On top of a drone's canopy, a 12.7 mm tube carries a satellite receiver, and needs a base that holds it upright and keeps rain out. The canopy's top face is z = 0. Three M3 screws come up through it on a 20.5 mm radius, and a 3 mm cable rises through a 9 mm hole in the middle. A rubber gasket, 47.5 mm across and 1 mm thick, lies between. Crews will catch the tube with a sleeve or hand: allow 50 N at 120 mm height. One per aircraft, 60 a year.

The foot is round about the tube, so it is turned from 6061 bar and anodised.

The tube stands in a 13 mm bore, 13 mm deep, with 0.3 mm on the diameter for glue. It rests on a ledge at z = 3, and the 9 mm hole below lets the cable through.

The knock gives 50 N x 0.12 m = 6 N·m. The base is 52 mm across, so if it tips about its edge and one screw resists alone, that screw is 46.5 mm away and pulls with 130 N. The flange is 10 mm high over the screws, which gives blind M3 threads that open no path for water.

The gasket sits in a stepped recess 48 mm wide. The screws squeeze the gasket's edge by 0.2 mm until metal meets the canopy, so that it can't be crushed. Solid rubber keeps its volume, and the gasket has 1.7 cm³ where a plain recess 0.8 mm deep has room for 1.4 cm³: the foot would stand on the rubber and rock. So only the outer 1.5 mm of the recess is 0.8 mm deep. Within a 45 mm circle it is 1.2 mm deep, which brings the room to 2.0 cm³ and lets the squeezed rubber move inward. The squeezed edge runs outside the screws, and so keeps water from their holes and from the cable's. The model holds only the foot.

The model, in build123d:

```python
"""Mast foot."""

import math
from collections import namedtuple
from build123d import *

UP = (0, 0, 1)
DOWN = (0, 0, -1)
BACK = (0, 1, 0)
PITCH = {3: 0.5, 4: 0.7, 5: 0.8, 6: 1.0, 8: 1.25, 10: 1.0}  # ISO coarse; M10 fine
BOND = 0.3  # glue gap on a diameter, more than drawn tube strays
Holes = namedtuple("Holes", "points way d depth kind sink", defaults=("plain", 0))


def polar(r, angle, z=0.0):
    return (r * math.cos(math.radians(angle)), r * math.sin(math.radians(angle)), z)


FOOT_OUTSIDE = [(30, 16), (34, 14), (34, 10), (46, 10), (52, 6), (52, 0)]
MAST_D = 12.7
MAST_SEAT = 3
GASKET_SEAT = (48, 0.8)  # squeezes the gasket's edge, outside the screws
GASKET_RELIEF = (45, 1.2)  # solid rubber keeps its volume, and needs room to move inward
FOOT_INSIDE = [(MAST_D + BOND + 1, 16), (MAST_D + BOND, 15.5), (MAST_D + BOND, MAST_SEAT), (9, MAST_SEAT), (9, 0)]
FOOT_HOLES = Holes([polar(20.5, angle) for angle in (90, 210, 330)], UP, 3, 7, "blind")


def drill(*rows):
    """Threads stand at their major diameter; a blind one has three pitches of tap drill under it."""
    for row in rows:
        with Locations(*[Plane(point, z_dir=-Vector(row.way)) for point in row.points]):
            top = (Align.CENTER, Align.CENTER, Align.MAX)
            Cylinder(row.d / 2, row.depth, align=top, mode=Mode.SUBTRACT)
            if row.kind == "blind":
                Cylinder((row.d - PITCH[row.d]) / 2, row.depth + 3 * PITCH[row.d], align=top, mode=Mode.SUBTRACT)
            if row.sink:
                Cone(row.d / 2, row.sink / 2, (row.sink - row.d) / 2, align=top, mode=Mode.SUBTRACT)


def turn(outline, axis=Axis.Z, mode=Mode.ADD):
    """Revolves an outline of (diameter, place), closed along the axis."""
    points = list(dict.fromkeys([(0, outline[0][1]), *((d / 2, a) for d, a in outline), (0, outline[-1][1])]))
    with BuildSketch(Plane.XZ if axis == Axis.Z else Plane(origin=(0, 0, 0), x_dir=BACK, z_dir=DOWN)) as half:
        Polygon(*points, align=None)
    revolve(half.sketch, axis, mode=mode)


with BuildPart() as part:
    turn(FOOT_OUTSIDE)
    turn(FOOT_INSIDE, mode=Mode.SUBTRACT)
    drill(Holes([(0, 0, 0)], UP, *GASKET_SEAT), Holes([(0, 0, 0)], UP, *GASKET_RELIEF), FOOT_HOLES)

result = part.part
```
